This sliding jaw carries a customer's finger on a three-jaw gripper. Datum: x outward from the gripper's centre, z up from the slot's floor, jaw closed.

- Slot: 24.97 mm wide, closed above at z = 14 by plates with a 15.5 mm gap. It ends at x = 47.7. Travel is 8 mm outward.
- Drive: a T-hook, 14 mm wide and 4.46 mm thick on a 6.6 mm web, leans inward 40° from vertical. Its back passes through x = 15 at z = 14. It pulls the jaw in and pushes it out. The jaw is lowered onto it.
- Finger: two M4 screws 18 mm apart, with a 7 mm cross key and a 5 mm pin midway.
- Centre cover: z = 21 to 22, edge at x = 18.1. No gap of more than 0.5 mm may open beside it, because of chips.
- Grease arrives through the floor at x = 34.
- Load: 533 N outward, 100 mm above the finger face.
- 1,500 a year.

The jaw slides under load in a gritty place and must not bend, so it is milled from 16MnCr5, its foot case-hardened and its sliding faces ground. A foot of 24.92 by 13.95 mm leaves 0.05 mm of play each way. The 15 mm neck passes between the plates and carries the finger face at 22.5 mm, 0.5 mm clear of the cover.

Behind the finger face an apron reaches in to x = 10 at a height of 20.6 mm. When the jaw opens, the apron ends level with the cover's edge and 0.4 mm below it, so only a slit of about that size is left.

The T-slot is 16.5 mm wide with a 7 mm mouth and 4 mm lips, which take the closing pull. A 2.5 mm relief drilled along each root rounds the loaded corner and gives the grinding wheel a run-out. A funnel in the sole finds the hook at assembly.

A groove across the sole meets the grease at x = 34 and feeds flutes up the flanks and tracks along the shoulders.

The part in CadQuery (millimetres):

```python
"""Jaw. x from the gripper's centre line with the jaw closed, z from the sole."""

import math
import cadquery as cq

JAWS = 3
PITCH = 360 / JAWS
DRILL_POINT = 140
LEAD = 0.3
FUNNEL_POINT = 120  # included angle of the lead-ins on hooks and T-slots
ROOT_RADIUS = 0.5  # against cracks in the quench
THREAD_PITCH = {3: 0.5, 4: 0.7, 5: 0.8, 6: 1}
REAM_STOCK = 0.2
RUN_OUT = 3  # pitches of core hole under a blind thread
BASE_D = 100
BODY_H = 57
ANODISE_UM = 30
ANODISE_GROWTH = ANODISE_UM / 2000  # half of the coat stands on each face; what runs in the body has room for it
LOBE_FLAT = 30
FLAT_R = math.sqrt(BASE_D**2 - LOBE_FLAT**2) / 2
SLOT_W = 25
SLOT_DEPTH = 14
SLOT_Z = BODY_H - SLOT_DEPTH
GREASE_R = 34
GREASE_GROOVE_D, GREASE_GROOVE_DEPTH = 2, 0.6
GREASE_FLUTE_D, GREASE_FLUTE_DEPTH = 6, 0.8
GREASE_TRACK, GREASE_TRACK_RS = 10.3, (15, 37)  # stays under the plates all through the stroke
SLOPE = 40  # from the centre line
HOOK_R = 15
HOOK_T = 4.5
T_SLOT_W, T_MOUTH_W, LIP_T = 16.5, 7, 4
T_SLOT_LEAD, T_SLOT_LEAD_DEPTH = 1, 1.4
T_RELIEF_D, T_RELIEF_L = 2.5, 21  # drilled from the sole along each root of the T-slot, to just past the shoulders
T_RELIEF_IN = 0.7  # from a relief's axis to both faces of its corner
PLATE_T = 7
PLATE_TOP = BODY_H + PLATE_T
SLIDE_PLAY = 0.05
FOOT_W, FOOT_H = SLOT_W - 2 * ANODISE_GROWTH - SLIDE_PLAY, SLOT_DEPTH - SLIDE_PLAY
HEEL_R = 9
HEEL_CUT = 1.5  # off each corner, which passes the next jaw on the way in
HEEL_EDGE = 0.4
NECK_W = 15
JAW_H = 22.5  # the pads stand 0.5 over the centre cover
PAD_L = 29
PAD_EDGE = 0.8
END_EDGE = 0.6
PAD_MID_R = FLAT_R - PAD_L / 2
APRON_R, APRON_GAP = 10, 0.4  # under the centre cover
APRON_H = PLATE_TOP - SLOT_Z - APRON_GAP
KEY_W, KEY_DEPTH = 7, 4
FINGER_M, FINGER_PITCH, FINGER_LEAD = 4, 18, 0.8
FINGER_THREAD = 7.5
FINGER_PIN_D = 5
FINGER_PIN_DEPTH = 5
ARCH_W, ARCH_H = 8.5, 9
ARCH_DEPTH = 11  # ends over the slot's floor, outside the grease riser


def slope_plane(z):
    """The back of a hook: x runs down the slope, z out of the wedge."""
    a = math.radians(SLOPE)
    return cq.Plane(origin=(HOOK_R, 0, z), xDir=(math.sin(a), 0, -math.cos(a)), normal=(math.cos(a), 0, math.sin(a)))


def slope_r(z, under=0):
    """The radius at that height of a plane so far under the back of a closed hook; here z counts from the body's underside, and the sole lies at SLOT_Z."""
    return HOOK_R + (BODY_H - z) * math.tan(math.radians(SLOPE)) - under / math.cos(math.radians(SLOPE))


def turned(outline):
    """A solid of revolution about z, from its (radius, z) corners."""
    return cq.Workplane("XZ").polyline(outline).close().revolve(360, (0, 0), (0, 1))


def point_length(d, point=DRILL_POINT):
    return d / 2 / math.tan(math.radians(point / 2))


def hole(*steps, lead=0, point=DRILL_POINT):
    """A stepped hole down from z = 0: (diameter, depth) for each step, with a 90 degree lead-in and the drill's point."""
    r = steps[0][0] / 2
    outline, z = [(0, 0), (r + lead, 0)], -lead
    for d, depth in steps:
        outline += [p for p in ((d / 2, z), (d / 2, -depth)) if p != outline[-1]]
        z = -depth
    return turned(outline + [(0, z - point_length(steps[-1][0], point))])


def funnel_run(depth):
    return depth * math.tan(math.radians(FUNNEL_POINT / 2))


def funnel(length, width, lead, depth):
    """The lead-in round an oblong opening; it narrows upward from z = 0."""
    mouth = cq.Sketch().rect(length + 2 * lead, width + 2 * lead).vertices().fillet(funnel_run(depth) + 0.05)
    return cq.Workplane("XY").placeSketch(mouth).extrude(depth, taper=FUNNEL_POINT / 2)


def grease_groove(start, end):
    """A round-bottomed groove between two points of the face z = 0."""
    r = GREASE_GROOVE_D / 2
    a, b = (cq.Vector(*p, r - GREASE_GROOVE_DEPTH) for p in (start, end))
    length = (b - a).Length
    k = r * math.sqrt(0.5)
    return (
        cq.Workplane(cq.Plane(origin=a, xDir=b - a, normal=(0, 0, 1)))
        .moveTo(-r, 0)
        .threePointArc((-k, k), (0, r))
        .lineTo(length, r)
        .threePointArc((length + k, k), (length + r, 0))
        .close()
        .revolve(360, (0, 0), (1, 0))
    )


def tapped(m, depth):
    """The two steps of a blind metric thread."""
    return (m, depth), (m - THREAD_PITCH[m], depth + RUN_OUT * THREAD_PITCH[m])


def reamed(d, depth):
    """The two steps of a blind reamed hole."""
    return (d, depth), (d - REAM_STOCK, depth + 0.6)


def foot_corners(half):
    """Clockwise round a jaw's foot of that half width; the heel's corners are cut square to the next jaw."""
    heel = FOOT_W / 2 - HEEL_CUT
    flank_r = HEEL_R + (half - heel) * math.tan(math.radians(PITCH / 2))
    return [(flank_r, half), (FLAT_R, half), (FLAT_R, -half), (flank_r, -half), (HEEL_R, -heel), (HEEL_R, heel)]


def relief_mouths():
    """Where the reliefs of a T-slot start in the sole: two along its floor, then two along its lips."""
    return [(slope_r(SLOT_Z, under), side * (T_SLOT_W / 2 - T_RELIEF_IN)) for under in (T_RELIEF_IN, HOOK_T - T_RELIEF_IN) for side in (-1, 1)]


# Foot, neck with its apron, and two pads beside the key slot
foot = (
    cq.Workplane("XY")
    .polyline(foot_corners(FOOT_W / 2))
    .close()
    .extrude(FOOT_H)
    .faces(">Z")
    .edges()
    .filter(lambda e: e.Center().x < PAD_MID_R - PAD_L / 2)
    .chamfer(HEEL_EDGE)
)
neck = (
    cq.Workplane("XZ")
    .polyline([(APRON_R, FOOT_H), (FLAT_R, FOOT_H), (FLAT_R, JAW_H), (FLAT_R - PAD_L, JAW_H), (FLAT_R - PAD_L, APRON_H), (APRON_R, APRON_H)])
    .close()
    .extrude(NECK_W / 2, both=True)
    .cut(cq.Workplane("XY", origin=(PAD_MID_R, 0, JAW_H)).box(KEY_W, 2 * NECK_W, 2 * KEY_DEPTH))
)
jaw = (
    foot.union(neck)
    .edges("|X")
    .filter(lambda e: abs(e.Center().z - FOOT_H) < 0.1 and abs(e.Center().y) < NECK_W / 2 + 0.1)
    .fillet(ROOT_RADIUS)
    .faces(">Z")
    .edges()
    .chamfer(PAD_EDGE)
    .faces(">X")
    .edges()
    .filter(lambda e: FOOT_H - 0.1 < e.Center().z < JAW_H - 2 * PAD_EDGE)
    .chamfer(END_EDGE)
)

# Finger threads and locating hole
for side in (-1, 1):
    jaw = jaw.cut(hole(*tapped(FINGER_M, FINGER_THREAD), lead=FINGER_LEAD).translate((PAD_MID_R + side * FINGER_PITCH / 2, 0, JAW_H)))
jaw = jaw.cut(hole(*reamed(FINGER_PIN_D, FINGER_PIN_DEPTH), lead=LEAD).translate((PAD_MID_R, 0, JAW_H - KEY_DEPTH)))

# Arch in the outer end
jaw = (
    jaw.cut(cq.Workplane("YZ", origin=(FLAT_R, 0, 0)).slot2D(2 * ARCH_H, ARCH_W, 90).extrude(-ARCH_DEPTH))
    .faces(">X")
    .edges()
    .filter(lambda e: abs(e.Center().y) < ARCH_W / 2 + 0.1 and 0.1 < e.Center().z < ARCH_H + 0.1)
    .chamfer(LEAD)
)

# Grease grooves across the sole, up the flanks and along the shoulders
jaw = jaw.cut(grease_groove((GREASE_R, -SLOT_W / 2), (GREASE_R, SLOT_W / 2)).rotate((0, 0, 0), (1, 0, 0), 180))
for side in (-1, 1):
    flute_y = side * (FOOT_W / 2 + GREASE_FLUTE_D / 2 - GREASE_FLUTE_DEPTH)
    track = grease_groove(*[(r, side * GREASE_TRACK) for r in GREASE_TRACK_RS])
    branch = grease_groove((GREASE_R, side * (GREASE_TRACK + GREASE_GROOVE_D / 4)), (GREASE_R, side * SLOT_W / 2))
    jaw = (
        jaw.cut(cq.Workplane("XY", origin=(GREASE_R, flute_y, 0)).circle(GREASE_FLUTE_D / 2).extrude(FOOT_H))
        .cut(track.translate((0, 0, FOOT_H)))
        .cut(branch.translate((0, 0, FOOT_H)))
    )

# Sloping T-slot for the wedge's hook, with a lead-in in the sole
slope = slope_plane(SLOT_DEPTH)
jaw = (
    jaw.cut(cq.Workplane(slope).rect(BASE_D, T_SLOT_W).extrude(-HOOK_T))
    .cut(cq.Workplane(slope).rect(BASE_D, T_MOUTH_W).extrude(-HOOK_T - LIP_T))
    .cut(cq.Workplane(slope).workplane(offset=-HOOK_T - LIP_T).rect(BASE_D, SLOT_W).extrude(-SLOT_W))
    .cut(
        funnel(slope_r(SLOT_Z) - slope_r(SLOT_Z, HOOK_T), T_SLOT_W, T_SLOT_LEAD, T_SLOT_LEAD_DEPTH)
        .translate((slope_r(SLOT_Z, HOOK_T / 2), 0, 0))
    )
)

# Reliefs round the T-slot's loaded roots and let the grinding wheel run out
relief = (
    hole((T_RELIEF_D, T_RELIEF_D + T_RELIEF_L))
    .translate((0, 0, T_RELIEF_D))
    .rotate((0, 0, 0), (0, 1, 0), 180 - SLOPE)
)
for x, y in relief_mouths():
    jaw = jaw.cut(relief.translate((x, y, 0)))

result = jaw
```
